- Arm that swings a contact bridge round a 50 mm insulating tube. Each unit has two rotors on this tube, with one carrier each.
- Rotor A is fixed to the tube, which has an 8.2 mm radial hole 112° to one side of the bridge.
- Rotor B turns on the tube. An insulating upright drives it, 112° to the other side of its bridge, through one M8 screw. The upright's flat inner face is 38 mm from the axis; it also passes rotor A's carrier and must not touch it. It is 50 mm wide and 16 mm thick, and the two bridges are never more than one tap, 36°, apart.
- The bridge hangs from two sleeve nuts, 10 mm in diameter, at radii of 105 and 141 mm. They have 22 mm between the bridge and their heads. The bridge must float 1 mm up and down.
- Torque to push the bridge onto a tap: about 30 N m, from 160 N at radius 167 mm and 45 N at 76 mm.
- The carrier may be live. Oil up to 105 °C, with surges.
- 600 a year.

Tube and upright both insulate, so the carrier can be metal. Aluminium 6061 is light, stiff and takes threads. It is milled from flat bar, and the outer edges of both faces are rounded to 1 mm because it is live. The two upright edges at the end of the pad are rounded to 1 mm too: left sharp, they would crowd the field in a surge.

The two rotors need the same arm with the fixing on opposite sides. A flat, symmetrical section lets one part do both: it is simply turned over.

It is 20 mm thick, which leaves the sleeve nuts 2 mm of travel, or 1 mm each way. They slide in 10.3 mm holes. The arm is 26 mm wide; at its root the push gives 24 N m, about 11 MPa.

The hub is 68 mm across, so the passing upright clears it by 4 mm. With the bridges 36° apart, it is still 17 mm from rotor A's arm. Only at 112° does a flat pad, 30 mm wide, reach out to 38 mm, where rotor B's upright is screwed on. Its M8 thread runs through to the 50.2 mm bore. On rotor A a screw in this thread enters the tube's hole and locks the two together: 30 / 0.025 = 1,200 N of shear, 33 MPa in an M8.

CAD program (OpenSCAD, mm):

```openscad
// Coarse carrier.

$fn = 96;
eps = 0.01;

COARSE_TUBE_D = 50;
FINGER_W = 26;
FINGER_SCREW = 18;
COARSE_BRIDGE_R = 123;
BRIDGE_NUT_HOLE = 10.3;
CARRIER_T = 20;
COARSE_BAR_R = 38;
COARSE_BAR_LEAD = 112;

HUB_D = 68;
BAR_W = 30;
INSIDE_R = 6.5;
EDGE_R = 1;

// An upright section through the plate, with rounded corners.
module section(width) {
    translate([-width / 2, 0])
        offset(r = EDGE_R) offset(delta = -EDGE_R)
            square([width, CARRIER_T]);
}

module boss(d) {
    rotate_extrude()
        intersection() {
            section(d);
            translate([0, -eps]) square([d, CARRIER_T + 2 * eps]);
        }
}

module bore(d) {
    translate([0, 0, -eps]) cylinder(d = d, h = CARRIER_T + 2 * eps);
}

// A round-ended bar between two centres.
module oval(x0, x1, width) {
    hull()
        for (x = [x0, x1])
            translate([x, 0, 0]) boss(width);
}

// A bar from the centre. All edges at its end are rounded, and mitred where they meet.
module block(x1, width) {
    intersection() {
        rotate([90, 0, 90])
            linear_extrude(x1 + eps) section(width);
        rotate([90, 0, 0])
            linear_extrude(width + 2 * eps, center = true) section(2 * x1);
        // The upright edges.
        translate([0, 0, -eps])
            linear_extrude(CARRIER_T + 2 * eps)
                offset(r = EDGE_R) offset(delta = -EDGE_R)
                    square([2 * x1, width], center = true);
    }
}

// Fills the two inside corners between the hub and a bar along x.
module inside_corners(width) {
    y = width / 2 + INSIDE_R;
    x = sqrt(pow(HUB_D / 2 + INSIDE_R, 2) - y * y);

    for (side = [0, 1])
        mirror([0, side, 0])
            difference() {
                linear_extrude(CARRIER_T)
                    polygon([[0, 0], [x, 0], [x, y]]);
                // The corner's radius flares out at both faces.
                translate([x, y, 0])
                    rotate_extrude()
                        difference() {
                            translate([0, -eps])
                                square([INSIDE_R + EDGE_R, CARRIER_T + 2 * eps]);
                            translate([INSIDE_R + 2 * EDGE_R, 0])
                                section(4 * EDGE_R - 2 * EDGE_R + 2 * EDGE_R - 2 * EDGE_R + 2 * EDGE_R);
                        }
            }
}

module coarse_carrier() {
    difference() {
        union() {
            oval(0, COARSE_BRIDGE_R + FINGER_SCREW, FINGER_W);
            inside_corners(FINGER_W);
            boss(HUB_D);
            rotate([0, 0, COARSE_BAR_LEAD]) {
                block(COARSE_BAR_R, BAR_W);
                inside_corners(BAR_W);
            }
        }
        for (way = [1, -1])
            translate([COARSE_BRIDGE_R + way * FINGER_SCREW, 0, 0])
                bore(BRIDGE_NUT_HOLE);
        bore(COARSE_TUBE_D + 0.2);
        rotate([0, 0, COARSE_BAR_LEAD])
            translate([COARSE_BAR_R - 14, 0, CARRIER_T / 2])
                rotate([0, 90, 0])
                    cylinder(d = 8, h = 14 + eps);
    }
}

coarse_carrier();
```
